Right-hand side plate of a breaker's switching mechanism, 50,000 a year. Millimetres from the centre of the case's back: X to the line end, Y across, Z off the panel.

- Inner face at Y 15; case wall at Y 17.8 at its nearest.
- Pivots at (X, Z): carrier, 8 mm journal (−8, 40); lever stud, 3 mm (−7, 54); cradle shaft, 3 mm (6.5, 59.5); trip bar, 4 mm (−42, 75.1).
- Latch (−32.5, 48.5) and armature (−42.5, 40) turn on flat tabs, 3×2.
- Spacers with 3 mm ends at (14.8, 61.3) and (−25.8, 40.2), heads 0.9 high outside.
- It limits swings from upright by tabs 3 wide and 2 thick (the trip bar's 3 thick), 9 from their pivots: latch 8° and armature 10°, above, to −X; trip bar 11°, below, to +X.
- It stands on Z 7. M2.5 screws enter 2.5 from below at X −7 and 13.5, Y 9.6.
- Springs press the lever stud with up to 95 N.

All pivots and stop windows are pierced at one station of a progressive die. Their spacing then depends on the tool and not on assembly, which matters for a latch that has to release reliably.

The plate is 1.5 mm mild steel, zinc plated. With 0.9 mm heads outside it reaches Y 17.4 and still clears the case. The lever stud presses on its hole with 95 / (3 × 1.5) = 21 N/mm², which is little for steel.

Latch and armature need no separate pins. Their 3 × 2 mm tabs measure 3.6 mm across the corners and turn in 3.7 mm holes. Windows beside them stop the swings. The latch's window has 0.25 mm to spare behind the tab, so the latch always returns fully.

The foot is bent inward, as there is no room for it outside. Its two M2.5 holes have collars 1.1 mm high, which raise the thread from 1.5 to 2.6 mm, enough for the screw's 2.5 mm.

The part in OpenSCAD (millimetres):

```openscad
// Right frame plate.

$fn = 96;
eps = 0.01;

PAD = 7;
CARRIER_AT = [-8, 40];
LEVER_AT = [-7, 54];
CRADLE_AT = [6.5, 59.5];
OPENING = 36;
OVERRUN = 2;
PLATE_T = 1.5;
PLAY = 0.15;
FRAME_IN = 15;
BEND_R = 1;
FOOT = [-12.5, 19];
FOOT_IN = 4.5;
FOOT_SCREWS = [-7, 13.5];
FOOT_SCREW_Y = 9.6;
COLLAR = [4, 1.1];  // diameter, height
TENON_D = 3;
JOURNAL_D = 8;
CARRIER_STOP = [31, 1.3];
SECTOR_END = 25;
SPACER_D = 5;
FRONT_SPACER = CARRIER_AT + turn(CARRIER_STOP + [0, SPACER_D / 2], OPENING);
REAR_SPACER = CRADLE_AT + turn([-37.5, -SPACER_D / 2], SECTOR_END + OVERRUN);
LATCH_AT = [-32.5, 48.5];
TRIP_BAR_AT = [-42, 75.1];
ARMATURE_AT = [-42.5, 40];
ROCKER_T = 2;
TAB_HOLE = 3.7;
TRIP_BAR_T = 3;
TRIP_JOURNAL = 4;
LATCH_SWING = 8;
TRIP_BAR_SWING = 11;
ARMATURE_SWING = 10;
LATCH_RETURN = 0.25;
LATCH_STOP = 9;
TRIP_BAR_STOP = -9;
ARMATURE_STOP = 9;

function turn(point, angle) =
    [point.x * cos(angle) - point.y * sin(angle), point.x * sin(angle) + point.y * cos(angle)];

function unit(v) = v / norm(v);

// The points of a corner at p, rounded between its neighbours a and b.
function corner(a, p, b, r) =
    r == 0 ? [p] :
    let (
        u = unit(a - p),
        v = unit(b - p),
        half = acos(u * v) / 2,
        centre = p + unit(u + v) * r / sin(half),
        start = p + u * r / tan(half) - centre,
        sweep = sign(cross(v, u)) * (180 - 2 * half),
        n = ceil($fn * abs(sweep) / 360)
    )
    [for (k = [0 : n]) centre + turn(start, sweep * k / n)];

// A face through corners [x, y] or [x, y, radius of this corner].
module outline(corners, radius = 0) {
    n = len(corners);
    xy = [for (c = corners) [c.x, c.y]];
    polygon([for (i = [0 : n - 1])
        each corner(xy[(i + n - 1) % n], xy[i], xy[(i + 1) % n],
                    len(corners[i]) > 2 ? corners[i][2] : radius)]);
}

module circles(diameter, places) {
    for (p = places) translate(p) circle(d = diameter);
}

// The window in which a rocker's stop tab swings from upright, with spare room behind it.
module stop_window(pivot, reach, thickness, swing, spare = 0) {
    side = reach > 0 ? thickness / 2 : -thickness / 2;
    outline([
        pivot + turn([side + spare, reach - 2.2], 0),
        pivot + turn([side + spare, reach + 2.2], 0),
        pivot + turn([-side, reach + 2.2], swing),
        pivot + turn([-side, reach - 2.2], swing)
    ], 0.5);
}

// A frame plate above the bend of its foot.
module frame_plan() {
    knee = PAD + PLATE_T + BEND_R;
    difference() {
        outline([[FOOT[0], knee, 0], [FOOT[1], knee, 0], [FOOT[1], 66], [-27, 66], [-36, 80.5],
                 [-48, 80.5], [-48, 35], [-27, 35], [FOOT[0], 20]], 3);
        circles(JOURNAL_D + 0.25, [CARRIER_AT]);
        circles(TENON_D + PLAY, [CRADLE_AT]);
        circles(TRIP_JOURNAL + 0.2, [TRIP_BAR_AT]);
        circles(TENON_D + 0.1, [LEVER_AT, FRONT_SPACER, REAR_SPACER]);
        circles(TAB_HOLE, [LATCH_AT, ARMATURE_AT]);
        stop_window(LATCH_AT, LATCH_STOP, ROCKER_T, LATCH_SWING, LATCH_RETURN);  // so that the latch always returns fully
        stop_window(TRIP_BAR_AT, TRIP_BAR_STOP, TRIP_BAR_T, TRIP_BAR_SWING);
        stop_window(ARMATURE_AT, ARMATURE_STOP, ROCKER_T, ARMATURE_SWING);
    }
}

// The side view of the foot and its bend.
module foot_side() {
    out = FRAME_IN + PLATE_T;
    top = PAD + 5;
    outline([[FOOT_IN, PAD], [out, PAD, BEND_R + PLATE_T], [out, top],
             [FRAME_IN, top], [FRAME_IN, PAD + PLATE_T, BEND_R], [FOOT_IN, PAD + PLATE_T]]);
}

module foot() {
    back = FRAME_IN + PLATE_T + 1;
    intersection() {
        translate([FOOT[0] - eps, 0, 0])
            rotate([90, 0, 90])
                linear_extrude(FOOT[1] - FOOT[0] + 2 * eps) foot_side();
        // rounded front corners
        translate([0, 0, PAD - 1])
            linear_extrude(7)
                outline([[FOOT[0], FOOT_IN, 2], [FOOT[1], FOOT_IN, 2], [FOOT[1], back], [FOOT[0], back]]);
    }
}

difference() {
    union() {
        foot();
        for (x = FOOT_SCREWS)
            translate([x, FOOT_SCREW_Y, PAD + PLATE_T - eps])
                cylinder(d = COLLAR[0], h = COLLAR[1] + eps);
        translate([0, FRAME_IN + PLATE_T, 0])
            rotate([90, 0, 0])
                linear_extrude(PLATE_T) frame_plan();
    }
    for (x = FOOT_SCREWS)
        translate([x, FOOT_SCREW_Y, PAD - 1])
            cylinder(d = 2.5, h = PLATE_T + COLLAR[1] + 2);  // M2.5
}
```
